The electrics of a wafer dryer are serviced from above, by one person on a step. A lid closes their compartment.

- Datum: the cabinet's rear face and its centreline.
- The lid lies on a level frame of 30 mm wide rails that leaves an opening of 420 x 496 mm. M5 threads in the side rails: 225 mm either side, 100 and 470 mm from the rear.
- Side skins rise beside the lid, with inner faces 480 mm apart. The front skin's inner face is 565.9 mm from the rear. All three skins end 10 mm above the rails' top.
- The rear skin ends 1 mm below the rails' top; the lid must cover its upper edge.
- Someone may lean on the middle with 100 N.
- Nothing may stand above the surface, which is wiped with water and alcohol.
- 40 a year, without tooling.

A flat lid on a frame that supports all four edges needs no ribs or folds. I rout it from 10 mm polypropylene sheet. It weighs 0.27 m² x 9 kg/m² = 2.4 kg, light enough to lift off from a step.

It measures 479 x 564.9 mm. That leaves 0.5 mm to each side skin and 1 mm to the front skin, so it lifts straight out. At the rear it runs flush with the cabinet and covers the rear skin's edge.

Its edges give the fingers no grip: the skins around it are level with its surface, and the gap under its rear edge is only 1 mm. So it has two M5 threads right through, 225 mm either side and 285 mm from the rear, where the side rails close them from below. Two of the lid's own screws, turned halfway in, serve as handles.

Leaning on it bends it little. As a strip between the side rails, with a modulus of 1,300 MPa, it sags 100 x 420³ / (48 x 1,300 x 47,100) = 2.5 mm. The front and rear rails reduce that further.

Four M5 screws hold it. Their counterbores are 5.5 mm deep, so the 5 mm heads lie below the surface and 4.5 mm of sheet remains under them.

The part in FreeCAD (millimetres):

```python
"""Top cover.

The origin lies on the cabinet's centreline, 288 mm in front of its rear face,
level with the rails' top; y runs to the rear and z up.
"""

import math

import FreeCAD as App
import Part
from FreeCAD import Vector


def sin(angle):
    return math.sin(math.radians(angle))


def paired(*points):
    """Each point on the left and on the right."""
    return [(side * x, y) for x, y in points for side in SIDES]


SIDES = (-1, 1)
CLEAR = {3: 3.4, 4: 4.5, 5: 5.5, 6: 6.6, 8: 9, 10: 10.5}
SINK_D, SINK = 9.5, 5.5  # counterbore for M5
WIDTH, DEPTH = 500, 760
CHAMBER_H = 530
TILT = 10  # degrees by which the cabinet's front leans back, over the height of two chambers
SKIN = 10
SEAM = 1
STEP_Y = CHAMBER_H * sin(TILT)
BROW_Y = 2 * STEP_Y
INNER_X = WIDTH / 2 - SKIN
TUBE = 30
POST_X = INNER_X - TUBE / 2
TOP_SCREWS = (290, 660)
LIFT_Y = 475  # threads for two lifting screws, midway between the lid's own
PLATE_Y = 472


def drill(shape, x, y, d, depth):
    return shape.cut(Part.makeCylinder(d / 2, depth, Vector(x, y, SKIN - depth)))


cover = Part.makeBox(
    2 * INNER_X - SEAM,
    DEPTH - BROW_Y - SKIN - SEAM,
    SKIN,
    Vector(-INNER_X + SEAM / 2, BROW_Y + SKIN + SEAM - PLATE_Y, 0),
)
for x, y in paired(*[(POST_X, y - PLATE_Y) for y in TOP_SCREWS]):
    cover = drill(cover, x, y, CLEAR[5], SKIN)
    cover = drill(cover, x, y, SINK_D, SINK)
for x, y in paired((POST_X, LIFT_Y - PLATE_Y)):
    cover = drill(cover, x, y, 5, SKIN)  # M5 thread, drawn at its nominal diameter

result = cover
Part.show(result)
```
